A pinion shaft runs in two taper roller bearings, and something has to keep their inner rings apart. The shaft is 15 mm in diameter. Taking the inner face of one ring as datum, the other ring's face is nominally 18 mm away. Both rings have a 0.3 mm chamfer at the bore. The housing round the gap has a bore of 30 mm.

An M5 screw at the shaft's end pulls the rings together with 6 kN, and all of that force passes through this part. The pair must end up with 0.02 mm of axial preload, though bearing widths scatter by more than that. The part turns with the shaft at up to 3,800 rpm, in grease. Three go into each machine, so 600 a year.

Only the length of this part is critical, so I make it a plain tube of C45, sawn and ground on both ends. No fixed length can give 0.02 mm of preload when the bearings scatter by more. Each spacer is therefore ground to its own pair: the gap between the rings is measured, and the spacer finished 0.02 shorter. The nominal length is 18 mm.

The bore is 15.4, which slides over the 15 mm shaft with 0.2 to spare all round. The outside is 20, leaving 5 mm to the housing. Allowing for the rings' chamfers, contact runs from 15.6 to 20 across, or 123 mm². The screw's 6 kN then presses with 49 MPa, which C45 carries without hardening.

CAD program (CadQuery, mm):

```python
"""Short pinion spacer."""

import cadquery as cq

SLEEVE_L = 30
SLEEVE_TAIL = 10
CONE_W = 11

d = 20
wall = 2.3
length = SLEEVE_L + SLEEVE_TAIL - 2 * CONE_W

spacer = (
    cq.Workplane("XY")
    .circle(d / 2)
    .circle(d / 2 - wall)
    .extrude(length)
)

result = spacer
```
